Play in the forearm's last gear shows at the gripper. Beside the fixed wheel (module 1, 132 teeth) we want a second, loose one that springs push against the pinion's other flanks. Design that loose wheel.

It turns on a ground 74.96 mm seat, between the fixed wheel's face and a circlip 8.15 mm away. The pinion has 17 hardened teeth and stands 74.5 mm off. Four coil springs, 10 mm across and 18 mm long when fitted, lie along the circle at 51 mm radius, 90° apart. Half of each lies in the fixed wheel, in pockets 23 × 13.5 mm and 5.2 mm deep. Each pushes with about 170 N. In mesh the wheels shift by less than 0.1° against each other. A 4 mm pin must be able to lock both wheels, springs wound up, until they are in mesh; its hole in the fixed wheel is at 58.5 mm radius, 45° from the middle of a pocket and in line with a tooth gap. Oil bath. 800 a year.

Four springs of 170 N at 51 mm give 35 N m, or 530 N at the teeth. That is a light load for 8 mm of face width, and 8 mm also leaves 0.15 mm of float before the circlip, so the wheel stays free to creep round.

The teeth must match the fixed wheel's and wear no faster, so this is the same kind of gear: 16MnCr5, turned, hobbed with 132 teeth, carburised, and ground in its 75 mm bore.

The pockets copy those in the fixed wheel, 23 × 13.5 × 5.2 mm, but sit 5 mm further back along the circle. The overlap is then 23 – 5 = 18 mm, the spring's fitted length, and each spring pushes on one end wall in either wheel. Together the pockets are 10.4 mm deep for a 10 mm spring. Behind them 2.8 mm of web remains, and about 5.1 mm up to the tooth roots.

A 4 mm hole at 58.5 mm radius takes the locking pin. It is in line with a tooth gap, as in the fixed wheel, so that the teeth of both wheels line up for the pinion while the pin is in. Pockets and hole are therefore cut after hobbing, with the wheel held by a tooth gap, and before carburising.

CAD program (FreeCAD, mm):

```python
"""Sprung wheel. Its axis is z; the face toward the fixed wheel is at z = 115, the one toward the circlip at z = 107."""

import math
import FreeCAD as App
import Part
from FreeCAD import Vector


def polar(r, angle, z=0):
    return Vector(r * math.cos(math.radians(angle)), r * math.sin(math.radians(angle)), z)


BACKLASH = 0.06
SPRUNG_WHEEL = (1, 132, 107, 115)  # module, teeth, start, end
WHEEL_SEAT = 75
SPRING_FITTED, SPRING_RADIUS, SPRING_POCKET = 18, 51, (23, 13.5, 5.2)
WIND_UP_HOLE = (polar(58.5, 45), 4)


def wheel_blank(gear):
    module, teeth, start, end = gear
    seat, tips = WHEEL_SEAT / 2, module * (teeth + 2) / 2
    profile = [
        (seat, start + 0.5), (seat + 0.5, start),
        (tips - 0.5, start), (tips, start + 0.5),
        (tips, end - 0.5), (tips - 0.5, end),
        (seat + 0.8, end), (seat, end - 0.8),
    ]
    # The section stands in the middle of a tooth gap, so that the seam is cut away with it
    points = [polar(r, 180 / teeth, z) for r, z in profile]
    section = Part.Face(Part.makePolygon(points + points[:1]))
    return section.revolve(Vector(0, 0, 0), Vector(0, 0, 1), 360)


def spring_cuts(gear, behind=0):
    """A wheel's four spring pockets, set back by so much along its circle, and its hole for the pin."""
    module, teeth, start, end = gear
    length, width, depth = SPRING_POCKET
    cuts = []
    for k in range(4):
        middle = polar(SPRING_RADIUS, 90 * k) + polar(behind, 90 * k - 90)
        a, b = (length, width) if k % 2 else (width, length)
        pocket = Part.makeBox(a, b, depth + 0.5, Vector(middle.x - a / 2, middle.y - b / 2, end - depth))
        upright = [e for e in pocket.Edges if e.BoundBox.ZLength > depth]
        cuts.append(pocket.makeFillet(2, upright))
    spot, d = WIND_UP_HOLE
    cuts.append(Part.makeCylinder(d / 2, end - start + 2, spot + Vector(0, 0, start - 1)))
    return cuts


def tooth_outline(gear, level, tip=1.2, backlash=BACKLASH):
    """Involute teeth of 20 degrees, the first on +x; tip: the addendum in modules."""
    m, z = gear[:2]
    pitch, pressure = m * z / 2, math.radians(20)
    base, root, top = pitch * math.cos(pressure), pitch - 1.25 * m, pitch + tip * m

    def half(r):
        angle = math.acos(min(base / r, 1))
        return math.degrees((math.pi * m / 2 - backlash) / (2 * pitch) + math.tan(pressure) - pressure - math.tan(angle) + angle)

    radii = (root, (root + top) / 2, top)
    edges = []
    for k in range(z):
        middle, following = 360 * k / z, 360 * (k + 1) / z
        rising = [polar(r, middle - half(r), level) for r in radii]
        falling = [polar(r, middle + half(r), level) for r in reversed(radii)]
        edges.append(Part.Arc(*rising).toShape())
        edges.append(Part.LineSegment(rising[2], falling[0]).toShape())
        edges.append(Part.Arc(*falling).toShape())
        edges.append(Part.LineSegment(falling[2], polar(root, following - half(root), level)).toShape())
    return Part.Face(Part.Wire(edges))


def hob(blank, gear):
    """Cuts the gaps between the teeth of a turned blank."""
    module, teeth, start, end = gear
    return blank.common(tooth_outline(gear, start - 1).extrude(Vector(0, 0, end - start + 2)))


wheel = hob(wheel_blank(SPRUNG_WHEEL), SPRUNG_WHEEL)
result = wheel.cut(spring_cuts(SPRUNG_WHEEL, SPRING_POCKET[0] - SPRING_FITTED))
Part.show(result)
```
